Wood screws, 4 x 40 mm with 8 mm heads, are blown through a plastic hose from a feeder to a screwdriver nozzle. A short rigid piece is needed at each end of the hose, the same for both.

Interfaces, along the screw's path:
- One end sits 10 mm deep in a 12.1 mm bore in a metal block, for good.
- The other end enters a hose union made for 12 mm tube, 20 mm deep. Leave 5 mm between block and union.
- At the feeder the screw comes from a 9 mm bore in the block; at the nozzle it comes from the union's 9 mm bore. Afterwards it enters a bore of 8.8 mm or more.

No screw may catch on an edge, and nearly a thousand pass each day. 400 a year.

Length follows from the joints: 10 + 5 + 20 = 35 mm. The outside is 12 mm for the union, and the 0.1 mm clearance in the block's seat suits retaining compound.

The bore is 8.5 mm, which guides the 8 mm head with 0.5 mm to spare. On the way in, a cone opens from 8.5 to 11 mm over 10 mm. Its mouth is wider than the 9 mm bore before it, so the screw meets a slope of about 7 degrees instead of a step. On the way out the next bore is wider, so there is no edge to catch.

Turning the piece end for end puts the cone against the flow at either end of the hose, and one part does both jobs. It is turned from 304, which resists rust and has no coating for the screws to scrape off.

CAD program (build123d, mm):

```python
"""Feed tube. The screw comes in at the top."""

from build123d import *

LEAD = 0.5  # chamfer round the outside of the lower end, where the screw leaves
FEED_TUBE = 12
FEED_TUBE_L = 35
FEED_BORE, FEED_MOUTH, FEED_CONE = 8.5, 11, 10  # the screw comes in at a cone that is wider than the 12 x 9 hose


def turned(*profile, mode=Mode.ADD):
    """A body of revolution about z, from (diameter, z) corners."""
    revolve(Face(Wire.make_polygon([(d / 2, 0, z) for d, z in profile])), Axis.Z, mode=mode)


with BuildPart() as tube:
    turned((FEED_BORE, 0), (FEED_TUBE - 2 * LEAD, 0), (FEED_TUBE, LEAD), (FEED_TUBE, FEED_TUBE_L), (FEED_MOUTH, FEED_TUBE_L), (FEED_BORE, FEED_TUBE_L - FEED_CONE))

result = tube.part
```
